Please draw the frame's side web, 400 a year. Positions are (x, z): x from the drive axle, nose negative, z from the floor.

- Below: 6 mm floor plate, top at z 38.
- Above: ledge at z 188 ahead of x −82, post caps at z 237 behind.
- Nose cover: x −494.
- 8 mm bulkheads cross at x −246, −84 (tops z 188) and 228 (z 237), with beams 30 deep.
- 12 mm shelves enter 40 wide at (−120, 142) and (330, 141).
- A motor, 96 across corners, passes through; its centre swings from (118, 143) to (125, 111).
- Cables cross at (−165, 166), (20, 212), (15, 118) and, 65 wide, (320, 203). More cross over the front end at (−357, 178), (−362, 178), (−362, 183) and (−418, 146).
- M4 screws: face (−66, 175), (2, 175), (375, 215), (455, 215), (440, 104), (440, 216); rear end x 462, z 85 and 195; top edge x −135.
- Load: 2.5 kN at x 87, carried at x −180 and 330.

Everything the web meets lies in or square to one plane, so it is a flat S355 plate, laser-cut and then tapped. At 8 mm its edge also takes M4 threads, 12 deep, for the screws at the rear end and on top.

Three tenons, 40 long and 5 deep, locate it in the floor plate. Notches 30 deep take the bulkheads and two slots take the shelves, each with 0.4 of play, so the frame holds itself in place for welding.

The motor's opening is a slot 106 wide between its two end positions, which leaves 5 mm round the corners. That is the weakest place: 41 mm of plate remain above it and 20 below. The load's shear, 1.3 kN over 53 mm, bends the upper strip with 69 N m, or about 31 MPa.

The top steps up from z 188 to 237 at x −76, behind the ledge, and the front corner slopes down to z 130, under the cables that cross there.

The part in build123d (millimetres):

```python
"""Rail, drawn lying flat: y is the height above the floor, and z runs through the plate."""

import math
from collections import namedtuple
from build123d import *

HEIGHT = 255
SKIRT_Z, LEDGE_Z = 32, 190
DECK_T, SKIN = 8, 2
DECK_Z = HEIGHT - DECK_T
SLOT_PLAY = 0.4
SLOT_X = -82
FLOOR_T, WEB_T, SHELF_T, CAP_T = 6, 8, 12, 10
FLOOR_Z = SKIRT_Z + FLOOR_T
RAIL_X = (-420, 462)
RAIL_NOSE_Z = 130
LOW_Z, HIGH_Z = LEDGE_Z - SKIN, DECK_Z - CAP_T  # top of the frame under the ledge and under the caps
FRONT_BULKHEAD_X = -246
PIVOT_BULKHEAD_X = -84
REAR_BULKHEAD_X = 228
BEAM_H = 30
PIVOT_SHELF_Z = 136
PIVOT_SHELF_TENON = -120
LEDGE_SCREW_X = -135
TENON_L, RAIL_TENONS, BULKHEAD_TENON, PIVOT_TENON = 40, (-395, -20, 420), 290, 177
SHELF_TENON = 330
Caster = namedtuple("Caster", "at wheel trail height plate pitch screw race well")
REAR_CASTER = Caster((330, 250, 0), (100, 40), 30, 135, (110, 135, 10), (80, 105), 10, 100, 186)
SHELF_Z = REAR_CASTER.height + SHELF_T
MOTOR_WINDOW = 106
RAIL_WINDOWS = [(-165, 166, 26, 26), (20, 212, 30, 30), (320, 203, 70, 40), (15, 118, 30, 30)]  # x, z, length, height
RETAINER_SCREW_Z = (85, 195)
WHEEL_D = 150
AXLE_Z = WHEEL_D / 2
PIVOT_X, PIVOT_Z = -180, 62  # the frame's front tipping line; the rocker shares its load 3 : 4 between drive wheel and front caster
SWING = (-3.5, 2.5)  # the drive wheel 15 above to 11 below the casters' plane
LINE_ANGLE = 22  # slope of the line of the three shafts
FAST_MODULE, FAST_TEETH = 1.25, (28, 98)
SLOW_MODULE = 1.5
SLOW_TEETH = (13, 58)
LAY_U = SLOW_MODULE * sum(SLOW_TEETH) / 2
MOTOR_U = LAY_U + FAST_MODULE * sum(FAST_TEETH) / 2
COMPUTER = ((150, 116, 50), 164, {"USB 1": (-60, 42, 9), "USB 2": (-42, 42, 9), "USB 3": (-24, 42, 9), "HDMI": (-4, 42, 12), "service": (18, 42, 12), "scanner": (39, 42, 12),
                                  "radio": (60, 42, 12), "CAN": (-48, -42, 9), "inertial": (-16, -42, 9), "camera": (16, -42, 12), "supply": (48, -42, 12)})
RADIO = ((70, 50, 26), 82, {"LAN": (-22, 0, 12), "left antenna": (22, -12, 7), "right antenna": (22, 12, 7)})
CONVERTER = ((64, 54, 32), 76, {"in": (22, 0, 12), "out 1": (-20, -14, 12), "out 2": (0, -14, 12), "out 3": (-20, 14, 12), "out 4": (0, 14, 12)})
SAFETY = ((120, 70, 70), 132, {name: (-46 + 23 * column, -22 + 22 * row, 11) for row, names in enumerate((
    ("board", "module", "station", "left torque off", "left speed"),
    ("scanner", "left quick stop", "brakes", "left stop", "right stop"),
    ("supply", "right quick stop", "contactor", "right torque off", "right speed"))) for column, name in enumerate(names)})
SERVO_DRIVE = ((130, 76, 36), 144, {"encoder": (53, 0, 12), "motor": (28, 0, 16), "supply": (3, 0, 16), "CAN": (-22, -16, 12), "logic": (-22, 16, 9),
                                    "torque off": (-48, -16, 9), "speed": (-48, 16, 9), "quick stop": (-35, 0, 9), "resistor": (15, 26, 12)})
RESISTOR = ((88, 36, 24), 100, {"in": (33, 0, 12)})
CONTACTOR = ((54, 54, 62), 68, {"in": (14, 12, 14), "out": (14, -12, 14), "coil": (-14, 0, 8)})
DISTRIBUTOR = ((80, 64, 40), 92, {"plus": (29, 21, 14), "minus": (29, -21, 14), "to contactor": (10, 21, 14), "from contactor": (-9, 21, 14),
                                  "right drive": (-29, 21, 14), "left drive": (-29, -21, 14), "12 V": (-9, -21, 10), "24 V": (10, -21, 10), "module": (0, 0, 12)})
INERTIAL = ((36, 36, 20), 48, {"USB": (0, 0, 9)})
FUSE = ((66, 30, 26), 80, {"in": (20, 0, 14), "out": (-20, 0, 14)})
SPEAKER = ((56, 56, 26), 70, {"in": (0, 0, 8)})
STATION = ((100, 36, 60), 112, {"edge": (-30, 0, 9), "safety": (0, 0, 11), "release": (30, 0, 11)})
COMPUTER_AT, RADIO_AT, SAFETY_AT = (-320, -35, 90), (-335, 93, 0), (-175, 22, 0)  # x, y, turn
CONVERTER_AT = [(-240, 93, 0), (-148, 93, 0)]
SERVO_AT = [(0, -104, 0), (0, 104, 0)]
RESISTOR_AT = [(-18, -178, 0), (-18, 178, 0)]
DISTRIBUTOR_AT, INERTIAL_AT, SPEAKER_AT = (126, 0, 0), (-428, 110, 0), (-428, -110, 0)
CONTACTOR_AT, FUSE_AT, STATION_AT = (-32, 175, 0), (415, 215, 0), (440, 160, 90)  # x, z, turn on a rail; the brake module faces the contactor
PITCH = {2.5: 0.45, 3: 0.5, 4: 0.7, 5: 0.8, 6: 1, 8: 1.25, 10: 1.5, 12: 1.75}
UP = (Align.CENTER, Align.CENTER, Align.MIN)


def sin(angle):
    return math.sin(math.radians(angle))


def cos(angle):
    return math.cos(math.radians(angle))


def turned_by(x, y, angle):
    return x * cos(angle) - y * sin(angle), x * sin(angle) + y * cos(angle)


def circle_of(count, pcd, start=0, centre=(0, 0)):
    return [(centre[0] + pcd / 2 * cos(start + 360 * k / count), centre[1] + pcd / 2 * sin(start + 360 * k / count)) for k in range(count)]


def ears(unit, at=(0, 0, 0)):
    """The two screws of a bought unit that stands at (x, y, turn)."""
    return circle_of(2, unit[1], at[2], at[:2])


MOTOR_AT = turned_by(MOTOR_U, 0, LINE_ANGLE)
EYE_AT = (PIVOT_X, PIVOT_Z - AXLE_Z)
FLOOR_UNITS = [(SERVO_DRIVE, SERVO_AT[0]), (SERVO_DRIVE, SERVO_AT[1]), (DISTRIBUTOR, DISTRIBUTOR_AT), (RESISTOR, RESISTOR_AT[0]), (RESISTOR, RESISTOR_AT[1]),
               (INERTIAL, INERTIAL_AT), (SPEAKER, SPEAKER_AT)]
TRAY_UNITS = [(COMPUTER, COMPUTER_AT), (RADIO, RADIO_AT), (SAFETY, SAFETY_AT), (CONVERTER, CONVERTER_AT[0]), (CONVERTER, CONVERTER_AT[1])]
RAIL_UNITS = [(CONTACTOR, CONTACTOR_AT), (FUSE, FUSE_AT), (STATION, STATION_AT)]
FLOOR_UNIT_SCREWS, TRAY_UNIT_SCREWS, RAIL_UNIT_SCREWS = ([p for unit, at in units for p in ears(unit, at)] for units in (FLOOR_UNITS, TRAY_UNITS, RAIL_UNITS))


def window(length, height):
    with BuildSketch() as opening:
        if length > height:
            SlotOverall(length, height)
        else:
            Circle(height / 2)
    return opening.sketch


def tangents(circles):
    """For circles (x, y, r) taken anticlockwise: the direction of the normal of the tangent from each to the next."""
    return [math.degrees(math.atan2(b[1] - a[1], b[0] - a[0]) - math.acos((a[2] - b[2]) / math.dist(a[:2], b[:2]))) for a, b in zip(circles, [*circles[1:], circles[0]])]


def hull(circles):
    """The face inside a band stretched round these circles."""
    normals = tangents(circles)
    rim = lambda c, angle: (c[0] + c[2] * cos(angle), c[1] + c[2] * sin(angle))
    with BuildSketch() as outline:
        with BuildLine():
            for k, c in enumerate(circles):
                enter, leave = normals[k - 1], normals[k]
                ThreePointArc(rim(c, enter), rim(c, enter + (leave - enter) % 360 / 2), rim(c, leave))
                Line(rim(c, leave), rim(circles[(k + 1) % len(circles)], leave))
        make_face()
    return outline.sketch


def drill(points, d, z0, z1):
    """Cuts holes along z out of the part that is being built."""
    with Locations(*[(x, y, z0) for x, y in points]):
        Cylinder(d / 2, z1 - z0, align=UP, mode=Mode.SUBTRACT)


def drill_along(points, way, d, depth):
    """Cuts holes from these points along way."""
    with Locations(*[Plane(point, z_dir=way) for point in points]):
        Cylinder(d / 2, depth, align=UP, mode=Mode.SUBTRACT)


def tap_blind(points, way, d, depth):
    """Cuts tapped holes, with the tap drill's run-out, from these points along way."""
    drill_along(points, way, d, depth)
    drill_along(points, way, d - PITCH[d], depth + 2 * PITCH[d])


RAIL_LEDGE_TAP = [(LEDGE_SCREW_X, LOW_Z, WEB_T / 2)]
RETAINER_TAPS = [(RAIL_X[1], z, WEB_T / 2) for z in RETAINER_SCREW_Z]
EDGE_THREAD = {4: 12, 6: 14}  # depth of blind threads
BULKHEADS = [(FRONT_BULKHEAD_X, LOW_Z, BULKHEAD_TENON), (PIVOT_BULKHEAD_X, LOW_Z, PIVOT_TENON), (REAR_BULKHEAD_X, HIGH_Z, BULKHEAD_TENON)]  # x, top, y of the tenons

(front, rear), step = RAIL_X, SLOT_X + 6
reach = (MOTOR_AT[0] - EYE_AT[0], MOTOR_AT[1] - EYE_AT[1])
with BuildPart() as rail:
    with BuildSketch():
        Polygon((front, FLOOR_Z), (rear, FLOOR_Z), (rear, HIGH_Z), (step, HIGH_Z), (step, LOW_Z), (front + 90, LOW_Z), (front, RAIL_NOSE_Z), align=None)
        with Locations(*[(x, FLOOR_Z) for x in RAIL_TENONS]):
            Rectangle(TENON_L, 2 * (FLOOR_T - 1))
        with Locations(*[(x, top) for x, top, _ in BULKHEADS]):
            Rectangle(WEB_T + SLOT_PLAY, 2 * BEAM_H, mode=Mode.SUBTRACT)
        with Locations((PIVOT_SHELF_TENON, PIVOT_SHELF_Z + SHELF_T / 2), (SHELF_TENON, SHELF_Z - SHELF_T / 2)):
            Rectangle(TENON_L + SLOT_PLAY, SHELF_T + SLOT_PLAY, mode=Mode.SUBTRACT)
        ends = [(PIVOT_X + x, PIVOT_Z + z, MOTOR_WINDOW / 2) for x, z in (turned_by(*reach, -angle) for angle in SWING)]
        add(hull(ends), mode=Mode.SUBTRACT)  # the motor swings in it
        for x, z, length, height in RAIL_WINDOWS:
            with Locations((x, z)):
                add(window(length, height), mode=Mode.SUBTRACT)
    extrude(amount=WEB_T)
    drill(RAIL_UNIT_SCREWS, 4, 0, WEB_T)
    tap_blind(RETAINER_TAPS, (-1, 0, 0), 4, EDGE_THREAD[4])
    tap_blind(RAIL_LEDGE_TAP, (0, -1, 0), 4, EDGE_THREAD[4])

result = rail.part
```
